Carcass of a plug-in server power supply; it carries all other pieces and slides into a bay 69 mm wide. 200,000 a year. Positions in mm: x from handle end, y from near wall's outside, z from underside.
- Body 200 long, 68 wide, 79 high. The plug, up to z 17, needs guarding to x 211.
- Main board: underside z 6; M3 at x/y 8.5/10, 8.5/60, 101/10, 205/8, 205/60.
- Lid hooks, when home, start at x 24, 89.5, 155; 10.5 long with toes, toe tops z 76.3; they slide 5 toward the handle to get there.
- Near wall, x/z: M3 187/21.5; 2 mm rivets 5.3/13, 5.3/68.7, 14.3/15.2, 14.3/50, 54/9.4, 54/32.6, 54/55.8; five contact domes 11.4 x 7.4, x 33, z 9.4 to 55.8.
- Far wall: M3 14/71.5, 170/71.5, 187/21.5, 187/61, 43.5/61, 150.5/61; rivets 5.3/12.5, 5.3/60, 48/29.5, 56/29.5; M4 stud 16/52; catch x 5 to 12, z 29.5, 2 proud, hold 1.5.

A floor and two walls in one folded channel give every neighbour a seat without joints. At this volume it runs in a progressive die, from 1 mm galvanised DX51D with 1 mm bend radii.

The near wall ends in a 5 mm lip, its flat underside at z 77, 0.7 mm above the lid's toes. But the toes stand at y 1.2 to 2.2, largely under the lip's bend, and clear the inside of that bend by only 0.15 mm. Three 12 mm gaps let the 10.5 mm hooks drop in before they slide. Past x 200 the floor and both walls run on to 211.5, 21.5 high, round the plug.

Screw and rivet holes in the walls are countersunk, so that no head drags in the bay. Five windows of 14.6 x 8.6 mm pass the contact domes, and one of 9.4 x 14 passes the catch. A pad embossed 0.5 mm high on the near wall, at x 6, makes the case 68.5 mm wide there. In a 69 mm bay the catch then keeps 1.5 of its 2 mm. Standoffs press into plain 4.2 mm holes in the floor.

The model, in FreeCAD:

```python
"""Base."""

import FreeCAD as App
import Part
from FreeCAD import Vector

L, W, H = 200, 68, 79
T, BEND_R = 1, 1
EAR_END, EAR_H = 211.5, 21.5  # guards the connector
FAR_H = 76.5
LIP_W, LIP_X, NOTCH_Z = 5, (22, 192), 75.5  # the near wall's lip, which carries the cover
HOOK_X = [28 + 65.5 * i for i in range(3)]
NOTCH_L = 12
RELIEF = 2
CORNER_Z = 75
WALL_SLOTS = [(61, 69, 11, 2.5), (88.5, 39.5, 10, 2)]
PAD_AT, PAD_SIZE, PAD_H = (6, 52), (5, 6, 1.5), 0.5  # guide pad on the near wall
VENT_RIVET_X = 5.3
FINGERS = 5
FINGER_PITCH = 11.6
WINDOW_X, WINDOW = 32.3, (14.6, 8.6)
STRIP_RIVETS = [(14.3, y * FINGER_PITCH) for y in (-1.5, 1.5)] + [(54, y * FINGER_PITCH) for y in (-2, 0, 2)]
STRIP_Z = 32.6
RIVET_HOLE = 2.1
RIVET_HEAD = 3.5
PANEL_RIVET_HEAD = 3
SINK_HEAD, SINK_HOLE = 5.4, 4  # undercut countersunk M3: its head is 0.7 high and stays within the wall
CLINCH_HOLE = 4.2
STUD_D = 4
LATCH_Z = 29.5
LEAF_RIVET_X = (48, 56)
CATCH_X = (5, 12)
CATCH_WINDOW = (CATCH_X[0] - 1.2, CATCH_X[1] + 1.2), (-7, 7)
STUD_AT = (16, 52)
PLUG_SCREWS = [(205, 8), (205, 60)]
MAIN_SCREWS = [(8.5, 10), (8.5, 60), (101, 10)]
FILTER_SCREWS = [(43.5, 61), (150.5, 61)]

# the walls' outer faces, as y and the direction inwards
NEAR = 0, Vector(0, 1, 0)
FAR = W, Vector(0, -1, 0)

# places on the walls, as (x, z)
WALL_RIVETS = [(x, STRIP_Z + y) for x, y in STRIP_RIVETS]
LEAF_RIVETS = [(x, LATCH_Z) for x in LEAF_RIVET_X]
NEAR_PANEL_RIVETS = [(VENT_RIVET_X, 13), (VENT_RIVET_X, 68.7)]
FAR_PANEL_RIVETS = [(VENT_RIVET_X, 12.5), (VENT_RIVET_X, 60)]
NEAR_PANEL_SCREWS = [(187, EAR_H)]
FAR_PANEL_SCREWS = [(187, EAR_H), (187, 61)]
COVER_SCREWS = [(14, 71.5), (170, 71.5)]


def block(x, y, z):
    """A block between the limits x, y and z."""
    return Part.makeBox(x[1] - x[0], y[1] - y[0], z[1] - z[0], Vector(x[0], y[0], z[0]))


def about(middle, size):
    return middle - size / 2, middle + size / 2


def edges_along(body, axis):
    """The straight edges of a block that run along an axis."""
    return [e for e in body.Edges if abs(e.tangentAt(e.FirstParameter).dot(axis)) > 0.999]


def fold(body, r):
    """Round a block's edges along X, except the one at the top of the far wall."""
    bends = [
        e
        for e in edges_along(body, Vector(1, 0, 0))
        if e.CenterOfMass.y < W / 2 or e.CenterOfMass.z < H / 2
    ]
    return body.makeFillet(r, bends)


def window(x, y, z, r=0.5):
    """A block with rounded corners, to cut a window in a wall."""
    body = block(x, y, z)
    return body.makeFillet(r, edges_along(body, Vector(0, 1, 0)))


def countersinks(body, near, far, head, hole):
    """Countersunk holes in the near and far walls, at places (x, z)."""
    for (y, inwards), places in ((NEAR, near), (FAR, far)):
        for x, z in places:
            at = Vector(x, y, z)
            body = body.cut(Part.makeCylinder(hole / 2, T, at, inwards))
            body = body.cut(Part.makeCone(head / 2, 0, head / 2, at, inwards))  # 90 degrees
    return body


# folded sheet
inside = fold(block((0, EAR_END), (T, W - T), (T, H - 2 * T)), BEND_R)
base = fold(block((0, EAR_END), (0, W), (0, H - T)), BEND_R + T)
base = base.cut(inside)
base = base.cut(block((0, EAR_END), (LIP_W, W), (FAR_H, H)))
base = base.cut(block((L, EAR_END), (0, W), (EAR_H, H)))

# gaps in the lip
base = base.cut(block((0, LIP_X[0]), (0, LIP_W), (NOTCH_Z, H)))
for x in HOOK_X:
    base = base.cut(block((x, x + NOTCH_L), (0, LIP_W), (NOTCH_Z, H)))
base = base.cut(block((LIP_X[1], L), (0, LIP_W), (CORNER_Z - 0.3, H)))

# by the handle the wall runs straight up to the cover
base = base.fuse(block((0, LIP_X[0] - RELIEF), (0, T), (NOTCH_Z, H - T))).removeSplitter()

for x, z, l, h in WALL_SLOTS:
    base = base.cut(window(about(x, l), (0, T), about(z, h)))

# the catch's window
base = base.cut(window(CATCH_WINDOW[0], (W - T, W), [LATCH_Z + z for z in CATCH_WINDOW[1]]))

# finger windows
for i in range(FINGERS):
    z = STRIP_Z + (i - (FINGERS - 1) / 2) * FINGER_PITCH
    base = base.cut(window(about(WINDOW_X, WINDOW[0]), (0, T), about(z, WINDOW[1])))

# embossed guide pad
pad = window(
    about(PAD_AT[0], PAD_SIZE[0] + 2 * PAD_H),
    (-PAD_H, T - PAD_H),
    about(PAD_AT[1], PAD_SIZE[1] + 2 * PAD_H),
    PAD_SIZE[2] + PAD_H,
)
pad = pad.makeChamfer(PAD_H, [e for e in pad.Edges if e.BoundBox.YMax < 0])
base = base.fuse(pad).cut(pad.translated(Vector(0, T, 0)))

base = countersinks(base, WALL_RIVETS, LEAF_RIVETS, RIVET_HEAD, RIVET_HOLE)
base = countersinks(base, NEAR_PANEL_RIVETS, FAR_PANEL_RIVETS, PANEL_RIVET_HEAD, RIVET_HOLE)
base = countersinks(
    base, NEAR_PANEL_SCREWS, FAR_PANEL_SCREWS + COVER_SCREWS + FILTER_SCREWS, SINK_HEAD, SINK_HOLE
)

# standoffs in the floor, and the stud in the far wall
for x, y in MAIN_SCREWS + PLUG_SCREWS:
    base = base.cut(Part.makeCylinder(CLINCH_HOLE / 2, T, Vector(x, y, 0)))
base = base.cut(Part.makeCylinder(STUD_D / 2, T, Vector(STUD_AT[0], W, STUD_AT[1]), Vector(0, -1, 0)))

result = base.removeSplitter()
Part.show(result)
```
